The last pinion of a servo's gear train drives an aluminium output gear of 33 teeth, module 0.5, 25 degrees, shift -0.2, at 10.75 mm centres. From the pinion's lower end, that gear spans 0.1 to 4.6 mm, and either gear may rise 0.2 mm. The drive arrives through a steel wheel on the same axis, 2.2 mm thick, with its underside at 5.1 mm: 0.35 N m at stall, which puts up to 140 N on the teeth. Both turn on a standing hardened pin of 2 mm, greased, and must stay free on it after they are joined. The reduction is 3.3:1, the smallest reamer to hand is 2 mm, and 30,000 pieces are wanted yearly.

Ten teeth give the 3.3:1. At 25 degrees a ten-tooth gear would be slightly undercut, so the profile is shifted by +0.2. That also lifts the root to 3.95 mm and leaves 0.96 mm of steel round the 2.03 mm reamed bore.

The teeth are hobbed in 16MnCr5 and case-hardened, because each one meets the load 3.3 times per turn of the output. They run the full 5.1 mm up to the wheel, and a 0.2 mm chamfer at the lower end leads them into mesh.

Above the shoulder the same teeth continue for 2.2 mm, cut down to 5.3 mm across. They fit a matching hole in the wheel and carry the torque by shape. The press can then be only 0.015 mm, so it does not close the bore on to the pin. A fit that fine needs the stub ground after hardening.

CAD program (CadQuery, mm):

```python
"""Third gear pinion."""

from math import acos, cos, pi, radians, sin, tan
import cadquery as cq

DECK_Z = 25.4
STAGES = [(0.3, 10, 50, 0.4, 20), (0.3, 12, 48, 0.3, 20), (0.4, 10, 35, 0.25, 25), (0.5, 10, 33, 0.2, 25)]
PINION_BACKLASH = 0.02
ROOT_RISE = {20: 0.25, 25: 0.18}  # least height of the root's rounding in modules, by pressure angle; it runs up to the base circle where that lies higher, as on this pinion
PINIONS = [(m, small, shift, angle, PINION_BACKLASH) for m, small, large, shift, angle in STAGES]  # motor pinion, pinions 1 to 3
END_FLOAT, GEAR_GAP, DECK_BUSH_PROUD = 0.2, 0.3, 0.3
STOREY = END_FLOAT + GEAR_GAP
WHEEL_T, OUTPUT_T, OUTPUT_Z = {1: 1, 2: 1.4, 3: 2.2}, 4.5, 29.2
WHEEL_Z = {1: DECK_Z + DECK_BUSH_PROUD, 2: DECK_Z + DECK_BUSH_PROUD + WHEEL_T[1] + STOREY, 3: OUTPUT_Z + OUTPUT_T + STOREY}
THIRD_GEAR_Z = WHEEL_Z[2] + WHEEL_T[2] + STOREY
PINION_L = {1: THIRD_GEAR_Z - WHEEL_Z[1] - WHEEL_T[1], 2: WHEEL_T[3] + STOREY, 3: WHEEL_Z[3] - THIRD_GEAR_Z}
STUB_D = {1: 3.8, 2: 4.4, 3: 5.3}
TOOTH_EDGE = 0.2
BELL_WEB = 1.6
STUB_L = {1: WHEEL_T[1], 2: BELL_WEB, 3: WHEEL_T[3]}
GEAR_BORE = 2.03
BREAK = 0.1  # on turned edges


def polar(r, angle):
    return r * cos(angle), r * sin(angle)


def turned(profile):
    """The solid of a half section, given as (diameter, z)."""
    return (
        cq.Workplane("XZ")
        .polyline([(d / 2, z) for d, z in profile])
        .close()
        .revolve(360, (0, 0, 0), (0, 1, 0))
    )


def tip_d(gear):
    module, teeth, shift, *_ = gear
    return module * (teeth + 2 + 2 * shift)


def root_d(gear):
    module, teeth, shift, *_ = gear
    return module * (teeth - 2.5 + 2 * shift)


def half_tooth(gear, r):
    """Half the angle that an involute tooth takes up at radius r."""
    module, teeth, shift, angle, backlash = gear
    at_pitch = radians(angle)
    here = acos(min(module * teeth / 2 * cos(at_pitch) / r, 1))
    return (pi / 2 + 2 * shift * tan(at_pitch) - backlash / module) / teeth + tan(at_pitch) - at_pitch - tan(here) + here


def toothed(gear, z=0):
    """Outline at height z of involute teeth with round roots; one tooth points along +x."""
    module, teeth, shift, angle, backlash = gear
    root, tip = root_d(gear) / 2, tip_d(gear) / 2
    foot = max(module * teeth / 2 * cos(radians(angle)), root + ROOT_RISE[angle] * module)
    flank = [(r, half_tooth(gear, r)) for r in (foot + (tip - foot) * f for f in (0, 0.15, 0.4, 0.7, 1))]
    pitch = 2 * pi / teeth
    outline = cq.Workplane("XY", origin=(0, 0, z))
    for at in (k * pitch for k in range(teeth)):
        rising, falling = ([polar(r, at + side * half) for r, half in flank] for side in (-1, 1))
        outline = (
            outline.spline(rising)
            .threePointArc(polar(tip, at), falling[-1])
            .spline(falling[::-1])
            .threePointArc(polar(root, at + pitch / 2), polar(foot, at + pitch - flank[0][1]))
        )
    return outline.close()


def tooth_edge(d, z, edge):
    """What a chamfer takes off the tips of diameter d at height z; a positive edge at the lower end, a negative one at the upper."""
    return turned([(d - 2 * abs(edge), z), (d + 2 * abs(edge), z), (d + 2 * abs(edge), z + 2 * edge)])


n = 3

length = PINION_L[n] + STUB_L[n]
stub = (
    toothed(PINIONS[n], PINION_L[n])
    .extrude(STUB_L[n])
    .intersect(cq.Workplane("XY").circle(STUB_D[n] / 2).extrude(length))
)
gear = (
    toothed(PINIONS[n])
    .extrude(PINION_L[n])
    .union(stub)
    .cut(cq.Workplane("XY").circle(GEAR_BORE / 2).extrude(length))
)
# lead-ins: into the mesh below, into the wheel above
gear = gear.cut(tooth_edge(tip_d(PINIONS[n]), 0, TOOTH_EDGE))
gear = gear.cut(tooth_edge(STUB_D[n], length, -BREAK))

result = gear
```
